- Datum: the axis of a track's recoil spring, at the spring's front end.
- Job: pass the spring's push to the two arms that carry the track's idler wheel.
- Spring: 90 mm outside, 18 mm wire. It pushes with 13.2 kN at rest and 19 kN at full recoil.
- A guide tube, 50 mm outside with a 4 mm wall, is welded to the same face. In a hard blow it adds 20 kN.
- Arms: flat, 60 mm high, centred on the axis, inner faces 120 mm apart. They are welded on.
- An M20 tie rod runs along the axis. Its nut, 30 mm across flats, holds this part from the front when at rest.
- Room: 52 mm above and below the axis.
- Mud and water. 120 a year.

The part is a short beam between two arms, loaded in the middle, so a flat plate does it: S355, laser-cut, with no machining.

- **Width:** 120 mm, to fit between the arms and be welded along both edges.
- **Height:** 96 mm. The 90 mm spring seats fully with 3 mm to spare, and 4 mm stays free above and below.
- **Hole:** 22 mm, clear of the M20 rod, and small enough for the nut to bear all round.
- **Thickness:** 15 mm. In the worst blow, half the spring's load acts 37 mm from an arm and half the tube's load 45 mm. That makes 9.5 × 37 + 10 × 45 = about 800 Nm. The section through the hole is 74 × 15 mm, so the stress is about 290 MPa, under the 355 MPa yield even if the welds gave no restraint.
- **Corners:** rounded 4 mm.
- **Guide tube's weld:** the spring's bore is 54 mm, which leaves only 2 mm round the tube. An ordinary 4 mm fillet there would hold the spring off the plate. So I ask the tube's designer to bevel this end 3 mm all round on the outside. The weld fills the bevel and is dressed flush with the tube's outside, so the spring seats on the flat plate. A blow presses the tube onto the plate, so the weld only has to hold it in place.

CAD program (build123d, mm):

```python
"""Yoke. x is across, y forward, z up.

The origin is in the middle of the plate; the spring's front end is on the rear face, at y = -7.5.
The guide tube is welded to that face inside the spring: its end must be bevelled 3 mm and the weld dressed flush with its outside.
The tube, its bevel and its weld are not drawn here.
"""

from functools import cache
from build123d import *

CUT = Mode.SUBTRACT
CLEAR = {3: 3.2, 5: 5.5, 6: 6.6, 8: 9, 10: 11, 12: 13.5, 16: 17.5, 20: 22}
WHEEL_SHAFT_L = 120
YOKE_T = 15
SPRING_D = 90


def holes(points, d):
    """Round holes in the sketch at hand."""
    with Locations(*points):
        Circle(d / 2, mode=CUT)


@cache
def make_yoke():
    with BuildPart() as plate:
        with BuildSketch(Plane.XZ):
            RectangleRounded(WHEEL_SHAFT_L, SPRING_D + 6, 4)
            holes([(0, 0)], CLEAR[20])
        extrude(amount=YOKE_T / 2, both=True)
    return plate.part


result = make_yoke()
```
